Where a drone's arm folds, its leads cross from one casting to the other through ports 32 mm wide and 14 mm high. Hose spray must not follow them into the outer casting, with the arm open or folded, nor into the inner one in flight. The folded arm hangs down, so the outer casting's port then faces up.

Take the port's centre as datum. Two power leads of 6.5 mm pass at 8 mm to either side, and a signal lead of 4 mm at the centre. Round the outer casting's port is a recess 40 × 22 mm with 3.5 mm corner radii, 3.5 mm deep. In flight the inner casting's flat face closes on it.

The leads end in plugs up to 12 mm across, which are drawn through after the seal is in place, and again whenever a controller is changed. We need to seal 1200 folds a year.

A ring with three closed holes would never let a 12 mm plug through. I split the seal along the line of the leads, so the two pieces part for the plug and close again behind it. Both are the same piece, turned round.

Each is half of the recess and 1 mm more: 40 × 12 mm, with three half-round notches in its straight edge. The notches are cut for 6.2 and 3.8 mm, a little under the leads, so the foam grips them.

The foam is 5 mm thick in a recess of 3.5 mm, so the closing faces squeeze it by 30 %. It overlaps the port by 4 mm all round, which gives it a land to be glued to.

With the arm folded that squeeze is gone, and only the press of one half on the other keeps spray out of the outer casting. Two halves of 11 mm would only just fill the 22 mm recess, and foam is cut to about ±0.5 mm, so the split could gape by 1 mm. At 12 mm each, the two still press on each other by 1 mm when both are cut short.

Closed-cell foam doesn't soak up water. A steel-rule die cuts outline and notches in one stroke.

CAD program (FreeCAD, mm):

```python
"""Fold seal. Two of these close round the leads. They shut the outer tube, folded or not, and the inner port in flight"""

import FreeCAD as App
import Part
from FreeCAD import Vector

SIDES = (1, -1)
REBATE, FOLD_SEAL_T, LEAD_PITCH, POWER_D, SIGNAL_D = (40, 22, 3.5), 5, 8, 6.5, 4  # the butt faces squeeze the seal by 30 %
FOLD_SEAL_PRESS = 1  # each half is so much deeper than half the rebate, and keeps the split shut with the arm folded


def holes(places, d):
    """Round holes through the sheet."""
    return [Part.makeCylinder(d / 2, FOLD_SEAL_T, Vector(x, y, 0)) for x, y in places]


half_length, half_width = REBATE[0] / 2, REBATE[1] / 2
seal = Part.makeBox(REBATE[0], half_width + FOLD_SEAL_PRESS, FOLD_SEAL_T, Vector(-half_length, -FOLD_SEAL_PRESS, 0))
corners = [
    e for e in seal.Edges
    if abs(e.CenterOfMass.x) > half_length - 0.01 and e.CenterOfMass.y > half_width - 0.01
]
seal = seal.makeFillet(3.5, corners)

leads = holes([(side * LEAD_PITCH, -FOLD_SEAL_PRESS) for side in SIDES], POWER_D - 0.3)
leads += holes([(0, -FOLD_SEAL_PRESS)], SIGNAL_D - 0.2)

result = seal.cut(leads)
Part.show(result)
```
